A drone motor's rotor turns on this shaft, which also holds the propeller's pull. Measured inward from the propeller face:

- The rotor's hub has a 14.00 mm bore from 5.5 to 13 mm, with a 0.5 mm chamfer at its mouth and a seat 17.6 mm across at 5.5 mm. The pull, 265 N at peak, acts outward there.
- The propeller's spigot needs the first 3 mm free.
- Two bearings of 12 mm bore sit at 13 to 21 mm and 33 to 41 mm, with a loose spacer between them.
- A retainer bears on the last ring at 41 mm. Its pilot reaches 1 mm into that ring, and an M5 screw draws it toward the shaft with 3,000 N.
- The hub itself, not the shaft, must press on the first bearing.
- Wet air, 4,050 rpm. 30,000 shafts a year.

The propeller tries to pull the hub off, so the shaft goes in from the propeller's side and holds it with a head. Cold heading forms that head without cutting a 17 mm bar down to 12 mm. Stainless 420 resists the wet and can be hardened along the seats, which are then ground.

The head is 17 mm across and 2 mm thick. It starts at 3.5 mm, half a millimetre behind the spigot. At 3,265 N its root shears at 3,265 / (π x 14 x 2) = 37 MPa.

The hub's seat is 14.03 mm, a 0.03 mm press. It ends at 12.6 mm, inside the hub, so its step can't touch the bearing. The journal is 12.006 mm, for a light press in the inner rings.

The shaft stops at 39.5 mm. This leaves 0.5 mm before the retainer's pilot, so the screw clamps the rings and doesn't bottom on the shaft. The M5 thread is 9 mm deep.

The corners under the head and at the 12.6 mm step each have a 0.3 mm radius. Neither a heading die nor a grinding wheel can leave them sharp, and in a hardened shaft sharp corners invite cracks. The first radius clears the hub's 0.5 mm chamfer, and the second ends at 12.9 mm, short of the bearing.

The part in FreeCAD (millimetres):

```python
"""Shaft. Pressed into the rotor's hub from the propeller's side, so that the thrust bears on its head."""

import math
import FreeCAD as App
import Part
from FreeCAD import Vector

DRAFT = 2
PROP_PILOT_H = 3.5
SHAFT_R, SHAFT_SEAT_R, SHAFT_HEAD_R, SHAFT_HEAD_H, SHAFT_TOP, SHAFT_THREAD = 6, 7, 8.5, 2, 39.5, 9
HEAD_SEAT_Z = PROP_PILOT_H + SHAFT_HEAD_H
PRESS, SHAFT_SEAT_TOP = 0.015, 12.6  # on the radius of the shaft's seat, which ends inside the hub
JOURNAL_R = SHAFT_R + 0.003
CORNER_R = 0.3  # clears the hub's chamfer under the head, and ends short of the bearing at the step
PITCH = {2.5: 0.45, 3: 0.5, 4: 0.7, 5: 0.8}


def lean(height, angle=DRAFT):
    return height * math.tan(math.radians(angle))


def half_section(*points):
    """The (r, z) outline of a round piece."""
    corners = [Vector(r, 0, z) for r, z in points]
    return Part.Face(Part.makePolygon(corners + corners[:1]))


def drill_depth(size, thread):
    return thread + 3 * PITCH[size]


def tapped_hole(size, thread):
    """A blind tapped hole down from z = 0, with its tap drill and the drill's point."""
    core, deep = (size - PITCH[size]) / 2, drill_depth(size, thread)
    section = half_section((0, 0), (size / 2, 0), (size / 2, -thread), (core, -thread), (core, -deep), (0, -deep - lean(core, 20)))
    return section.revolve(Vector(0, 0, 0), Vector(0, 0, 1), 360)


head, seat = PROP_PILOT_H, SHAFT_SEAT_R + PRESS
section = half_section((0, head), (SHAFT_HEAD_R - 0.4, head), (SHAFT_HEAD_R, head + 0.4), (SHAFT_HEAD_R, HEAD_SEAT_Z), (seat, HEAD_SEAT_Z),
                       (seat, SHAFT_SEAT_TOP - 0.6), (seat - 0.2, SHAFT_SEAT_TOP), (JOURNAL_R, SHAFT_SEAT_TOP),
                       (JOURNAL_R, SHAFT_TOP - 0.5), (SHAFT_R - 0.5, SHAFT_TOP), (0, SHAFT_TOP))
shaft = section.revolve(Vector(0, 0, 0), Vector(0, 0, 1), 360)
corners = [(seat, HEAD_SEAT_Z), (JOURNAL_R, SHAFT_SEAT_TOP)]  # (r, z) under the head and at the step
circles = [e for e in shaft.Edges if isinstance(e.Curve, Part.Circle)]
shaft = shaft.makeFillet(CORNER_R, [e for e in circles if any(math.dist((e.Curve.Radius, e.Curve.Center.z), corner) < 0.001 for corner in corners)])
shaft = shaft.cut(tapped_hole(5, SHAFT_THREAD).translated(Vector(0, 0, SHAFT_TOP)))

result = shaft
Part.show(result)
```
